- The upper back plate of a grab's curved claw, a closed box.
- Datum: the claw's hinge, with the claw open; sizes are outward and upward.
- Two side plates stand 130 mm apart inside. They set the curve of this part's inner face: crown at 820 out, 505 up; a 1,985 mm radius from there toward the hinge; a 20 mm flat outward, then an 895 mm radius downward.
- A cross wall meets the inner face about 335 mm out and closes the box.
- A second back plate lies on the outer face, starting 81° round the 895 mm arc.
- Worst bending: 61 kN m at 515 mm out, where the opposite plate's middle lies 285 mm below the inner face.
- Gets dropped on refuse and scraped.
- 360 a year.

This plate is one flange of the box. If the flanges carried all the bending alone, 61 kN m over 292 mm would put 209 kN into it. At 130 × 15 mm that is 107 MPa, which leaves S355 a good margin for the knocks that can't be calculated.

It is a plain strip, laser cut about 1,830 mm long and rolled to the two radii. The 20 mm flat at the crown separates the two rolling settings.

At the hinge end it starts 323 mm out, just past the cross wall, so the box can be welded shut there. At the other end it stops after 83° of the lower arc. The next plate begins at 81°, which gives a lap of about 32 mm: an easy joint to fit, where two rolled ends would otherwise have to meet edge to edge.

CAD program (build123d, mm):

```python
"""Tine back."""

from math import copysign, cos, radians, sin
from build123d import *

def polar(length, angle):
    return Vector(length * cos(radians(angle)), length * sin(radians(angle)))


class Run:
    """One face of a bent or rolled plate, seen edge on: straights (length) and arcs (radius, degrees to the left).
    The straight numbered base starts at the given place and heading. The metal lies to the left."""

    def __init__(self, at, heading, steps, base=0):
        self.steps, self.base, self.poses = steps, base, [(Vector(at), heading)]
        for step in steps[base:]:
            self.poses.append(self.advance(self.poses[-1], step, 1))
        for step in steps[:base][::-1]:
            self.poses.insert(0, self.advance(self.poses[0], step, -1))

    @staticmethod
    def advance(pose, step, share):
        point, heading = pose
        if not isinstance(step, tuple):
            return point + polar(step * share, heading), heading
        radius, turn = step
        inward = heading + copysign(90, turn)
        return point + polar(radius, inward) - polar(radius, inward + turn * share), heading + turn * share

    def point(self, index, share=0, offset=0):
        point, heading = self.advance(self.poses[index], self.steps[index], share)
        return point + polar(offset, heading + 90)

    def plane(self, index):
        """The face's plane where that step starts, for a run that is sketched on XZ."""
        point, heading = self.poses[index]
        return Plane(Pos(point.X, 0, point.Y) * Rot(0, -heading, 0))

    def edges(self, offset=0):
        return [Edge.make_three_point_arc(*(self.point(i, f, offset) for f in (0, 0.5, 1))) if isinstance(step, tuple)
                else Edge.make_line(self.point(i, 0, offset), self.point(i, 1, offset)) for i, step in enumerate(self.steps)]

    def section(self, thickness):
        ends = [Edge.make_line(self.point(i, f), self.point(i, f, thickness)) for i, f in ((0, 0), (len(self.steps) - 1, 1))]
        return Face(Wire(self.edges() + self.edges(thickness) + ends))

    def lengths(self, thickness, k=0.5):
        """Each step's length in the flat."""
        return [radians(abs(s[1])) * (s[0] - thickness * (s[1] > 0) + k * thickness) if isinstance(s, tuple) else s for s in self.steps]

    def along(self, distance, thickness, offset):
        """The point at that distance in the flat, offset from this face."""
        lengths, i = self.lengths(thickness), 0
        while i < len(lengths) - 1 and distance > lengths[i]:
            distance, i = distance - lengths[i], i + 1
        return self.point(i, distance / lengths[i], offset)


SPINE_W = 170
WEB_T = 20
SKIN_T = 15
BOX_W = SPINE_W - 2 * WEB_T
CROWN, FLAT = Vector(820, 505), 20
ROOT_ARC = 1985
BACK_ARC = 895
BACK = Run(CROWN, 0, [(ROOT_ARC, -14.5), FLAT, (BACK_ARC, -83)], 1)


def at(point):
    return Pos(point.X, 0, point.Y)


run = BACK
thickness = SKIN_T
width = BOX_W

with BuildPart() as strip:
    with BuildSketch(Plane.XZ):
        add(run.section(thickness))
    extrude(amount=width / 2, both=True)

result = strip.part
```
